- Folding blade for a cargo drone's rotors that turn clockwise from above, two to a rotor.
- Datum: the blade's pivot axis, 55 mm from the rotor's shaft. The tip must run 787.5 mm from the shaft.
- Pivot: a 12 mm steel sleeve, between two PTFE washers 38 mm across and 14 mm apart.
- A plastic core comes ready-made and stays inside the root. Its eye is 33 mm across and 4.5 mm thick, with an 18 mm boss as high as the washers' gap. A flat tongue runs 117 mm out.
- Lift: about 115 N a blade at 1,550 rpm, and 200 N at 2,000.
- Outward pull at 2,000 rpm: about 4 kN.
- Rain, grit and sun.
- 16,000 a year, with no hand lay-up.

With lay-up ruled out, the blade is an injection moulding in PA6-GF30, shot over the core. The core splits the 14 mm root into layers of under 5 mm, which set without voids.

The eye is 40 mm across, slightly wider than the washers. From it a neck of 38 x 13.4 mm carries the pull: over the 260 mm2 or so outside the core, 4 kN is 15 MPa, before bending. The blade then thins and widens to 87 mm at 120 mm from the pivot, where air speed is still low. From there it tapers straight to 30 mm at the tip. Pitch falls from 20 to 4 degrees as the speed rises, and thickness from 6.5 to 4.4 mm.

This plastic is soft for a blade of this length, so lift could twist it. The sections are therefore fullest near the leading edge and cambered by 4 to 6%, which keeps the lift close to the line about which the blade twists. A small flat on the eye's end takes the gate.

The part in build123d (millimetres):

```python
"""Blade CW."""

import math
from functools import cache
from build123d import *

ROTOR_D = 1575
BLADE_X = 55
EYE_D = 40
EYE_H = 14
EYE_NECK = 21
SLEEVE_D = 12
BLADE_L = ROTOR_D / 2 - BLADE_X
BLADE_ROOT, BLADE_SHOULDER, BLADE_STATIONS, GATE_FLAT = 19, 120, 18, 0.3
BLADE_NECK, BLADE_WIDE, BLADE_TIP = (19, -19, 13.4, 0, 0), (30, -57, 6.5, 20, 4), (10, -20, 4.4, 4, 6)
CORE_END, CORE_T, CORE_CHORD, CORE_EYE, CORE_BOSS, SKIN = 140, 4.5, (0.8, 0.5), 33, 18, 2  # the thick root is moulded over a core, so that it sets without voids
CUT = Mode.SUBTRACT


def sin(a):
    return math.sin(math.radians(a))


def cos(a):
    return math.cos(math.radians(a))


def tan(a):
    return math.tan(math.radians(a))


def outline(points, r=0, inset=0):
    """A closed sketch through points (x, y) or (x, y, corner radius)."""
    if sum(a[0] * b[1] - a[1] * b[0] for a, b in zip(points, [*points[1:], points[0]])) < 0:
        points = points[::-1]
    with BuildSketch() as sketch:
        Polygon(*[p[:2] for p in points], align=None)
        for p in points:
            if radius := (p[2] if len(p) > 2 else r):
                fillet(sketch.vertices().sort_by_distance((p[0], p[1], 0))[0], radius)
        if inset:
            offset(amount=-inset)
    return sketch.sketch


class Turned(BasePartObject):
    """A profile of (radius, z) revolved about z."""

    def __init__(self, profile, rotation=(0, 0, 0), mode=Mode.ADD):
        with BuildPart() as part:
            revolve(Plane.XZ * outline(profile), axis=Axis.Z)
        super().__init__(part.part, rotation=rotation, mode=mode)


class Boss(Turned):
    """A round boss, d across at z0, that narrows toward z1 by its draft."""

    def __init__(self, d, z0, z1, draft=0, rotation=(0, 0, 0), mode=Mode.ADD):
        super().__init__([(0, z0), (d / 2, z0), (d / 2 - abs(z1 - z0) * tan(draft), z1), (0, z1)], rotation, mode)


def aerofoil(x, lead, trail, thick, pitch, camber):
    """A section across the blade. It is fullest near its leading edge, and cambered, so that its lift does not twist it."""
    chord, sides = lead - trail, []
    for side in (1, -1):
        points = []
        for a in range(0, 181, 30):
            y = (lead + trail + chord * cos(a)) / 2
            points.append((x, y, (y + 6) * tan(pitch) + chord * camber / 100 * sin(a) ** 2 + side * thick / 2 * sin(a) * (0.87 + 0.55 * cos(a))))
        ends = [(0, -0.1, side * thick * 0.37), (0, -0.1, -side * thick * 0.22)]
        sides.append(Edge.make_spline(points, ends, parameters=list(range(7)), scale=False))
    return Face(Wire(sides))


def blade_stations():
    """x, leading edge, trailing edge, thickness, pitch and camber, from the neck to the tip."""
    for k in range(BLADE_STATIONS + 1):
        t = k / BLADE_STATIONS
        x = BLADE_ROOT + (BLADE_L - BLADE_ROOT) * (0.3 * t + 0.7 * t * t)
        out, flare = (x - BLADE_SHOULDER) / (BLADE_L - BLADE_SHOULDER), sin(90 * min((x - BLADE_ROOT) / (BLADE_SHOULDER - BLADE_ROOT), 1)) ** 2
        yield x, *[neck + flare * (wide + out * (tip - wide) - neck) for neck, wide, tip in zip(BLADE_NECK, BLADE_WIDE, BLADE_TIP)]


@cache
def blade_wing():
    with BuildPart() as wing:
        loft([aerofoil(*station) for station in blade_stations()])
    return wing.part


def core_section(x, lead, trail, thick, pitch, camber):
    """A slab with blunt edges along the blade's mean line."""
    mean = lambda y: (y + 6) * tan(pitch) + (lead - trail) * camber / 100 * (1 - ((2 * y - lead - trail) / (lead - trail)) ** 2)
    front, back, half = lead * CORE_CHORD[0], trail * CORE_CHORD[1], min(CORE_T - 0.2, thick - 2 * SKIN) / 2
    side = [(front - 0.2, 0.6 * half), ((front + back) / 2, half), (back + 0.2, 0.6 * half)]
    return Face(Wire.make_polygon([(x, y, mean(y) + h) for y, h in [(front, 0), *side, (back, 0), *[(y, -h) for y, h in reversed(side)]]]))


def core_tongue():
    with BuildPart() as tongue:
        loft([core_section(*station) for station in blade_stations() if station[0] < CORE_END])
    return tongue.part


@cache
def make_blade_core_ccw():
    with BuildPart() as core:
        with BuildSketch():
            Circle(CORE_EYE / 2)
            add(outline([(0, -CORE_EYE / 2), (EYE_NECK - 1, -CORE_EYE / 2, 2), (EYE_NECK - 1, CORE_EYE / 2, 2), (0, CORE_EYE / 2)]))
            split(bisect_by=Plane.YZ.offset(GATE_FLAT - CORE_EYE / 2))
        extrude(amount=CORE_T / 2, taper=1)
        Boss(CORE_BOSS, 0, EYE_H / 2, draft=1)  # the second mould shuts on it
        Boss(SLEEVE_D + 0.2, 0, EYE_H, mode=CUT)
        mirror(about=Plane.XY)
        add(core_tongue())
    return core.part


@cache
def blade_form():
    with BuildPart() as blade:
        with BuildSketch():
            Circle(EYE_D / 2)
            add(outline([(0, -EYE_D / 2), (EYE_NECK, -EYE_D / 2, 3), (EYE_NECK, EYE_D / 2, 3), (0, EYE_D / 2)]))
            split(bisect_by=Plane.YZ.offset(GATE_FLAT - EYE_D / 2))  # a flat for the gate
        extrude(amount=EYE_H / 2, taper=1)
        Boss(SLEEVE_D + 0.2, 0, EYE_H, mode=CUT)
        mirror(about=Plane.XY)
        add(blade_wing())
    return blade.part


@cache
def make_blade_ccw():
    with BuildPart() as blade:
        add(blade_form())
        add(make_blade_core_ccw(), mode=CUT)
    return blade.part


with BuildPart() as blade:
    mirror(make_blade_ccw(), about=Plane.XZ)

result = blade.part
```
